On a forklift's outer mast, the lift chains are anchored in a cross tie behind the rails. This part joins the tie's left end to the left rail, and is also where the mast is slung during assembly.

Datum: x forward from the rail's rear face, y outward from its outer face, z up from the tie's underside.

- Rail: flange edges in the plane y = 0, at x = 0 to 16 and 96 to 112, up to z = 280.
- Tie: 40 mm thick. Its end edge starts at x = -68, y = 0 and runs 110 mm to the rear and inward, at 72° to the rail's face. The corner where it starts is rounded to 13 mm.
- Chain pull: 8.3 kN upward at x = -83.
- Slinging: half of a 560 kg mast, by a hook.
- A screw with a 30 mm head goes in from outside at x = 72, z = 238.
- Indoor use; 150 a year.

Rail face and tie end meet at an angle, so one folded plate can lie flat on both and be welded along both. I cut it from 10 mm S235 and bend it by 72° with a 12 mm inside radius.

It is 278 mm high. The chain's pull, 8.3 kN up to 83 mm behind the rail, bends it in its own plane. Below the lifting eye 190 mm of height remain, and 10 x 190² / 6 = 60,000 mm³ gives about 11 MPa. Mild steel is enough.

The flat part ends at x = 107, so 5 mm of the front flange stays free for a fillet weld. The wing is 118 mm long, covers the tie's end, and is cut away at a slant above it.

A tapered eye, 50 mm wide at the top and 75 mm high, takes the hook. The 13 mm strip above it carries 2.75 kN: 2,750 x 50 / 4 / 282 = 122 MPa. A notch in the front top corner leaves the screw free.

The part in build123d (millimetres):

```python
"""Left mast ear. The brief's datum lies at x = 1015, y = 388, z = 1730 here; the axes point the same way."""

from build123d import *

X = Vector(1, 0, 0)
Z = Vector(0, 0, 1)
ADD = Mode.ADD
CUT = Mode.SUBTRACT
FLANGE_W = 55
FLANGE_T = 16
WEB_W = 80
OUTER_X = 1071
OUTER_Y = 360.5
MAST_HALF = WEB_W / 2 + FLANGE_T
OUTER_FACE = OUTER_Y + FLANGE_W / 2
EAR_Z, EAR_X, EAR_FOLD, EAR_WING, EAR_PLATE = (1730, 2008), 940, 72, 118, 10
TIE_TOP = 1770


def outline(plane, points):
    """A polygon; a third number rounds that corner."""
    with BuildSketch(plane) as shape:
        Polygon(*[p[:2] for p in points], align=None)
        for p in points:
            if len(p) > 2:
                fillet(shape.vertices().sort_by_distance((p[0], p[1], 0))[0], p[2])
    return shape.sketch


def folded(points, thickness, radius):
    """The section of a bent sheet: one face runs through the points, the metal lies to their left."""
    ways = [(Vector(b) - Vector(a)).normalized() for a, b in zip(points, points[1:])]
    near, far = [], []
    for k, p in enumerate(points):
        a, b = ways[max(k - 1, 0)], ways[min(k, len(ways) - 1)]
        q = Vector(p) + Z.cross(a + b) * (thickness / (1 + a.dot(b)))
        turn = a.cross(b).Z
        radii = ((), ()) if abs(turn) < 1e-6 else ((radius + thickness,), (radius,))[::1 if turn > 0 else -1]
        near.append((*p, *radii[0]))
        far.append((q.X, q.Y, *radii[1]))
    return near + far[::-1]


def raised(plane, points, start, end, mode=ADD):
    extrude(outline(plane.offset(start), points), end - start, dir=plane.z_dir, mode=mode)


def upward(points, z0, z1, mode=ADD):
    """Extrudes an outline in x, y."""
    raised(Plane.XY, points, z0, z1, mode)


def across(points, y0, y1, mode=ADD):
    """Extrudes an outline in x, z."""
    raised(Plane.XZ, points, -y0, -y1, mode)


EAR_WAY = (-X).rotate(Axis.Z, EAR_FOLD)
side = 1

face = OUTER_FACE + EAR_PLATE
tip = Vector(EAR_X, face) + EAR_WAY * EAR_WING
fold = [(OUTER_X + MAST_HALF - 5, side * face), (EAR_X, side * face), (tip.X, side * tip.Y)]
wing = Plane((EAR_X, side * face, 0), x_dir=(EAR_WAY.X, side * EAR_WAY.Y, 0), z_dir=Vector(EAR_WAY.X, side * EAR_WAY.Y, 0).cross(Z))
z0, z1 = EAR_Z
with BuildPart() as part:
    upward(folded(fold[::side], EAR_PLATE, 12), z0, z1)
    raised(wing, [(EAR_WING, TIE_TOP), (64, z1), (EAR_WING, z1)], -15, 15, CUT)
    across([(1058, z1 + 5), (1058, 1938, 25), (1130, 1938), (1130, z1 + 5)], side * OUTER_FACE, side * face, CUT)
    across([(966, 1995, 20), (1016, 1995, 20), (1008, 1920, 14), (978, 1920, 14)], side * OUTER_FACE, side * face, CUT)  # lifting eye

result = part.part
```
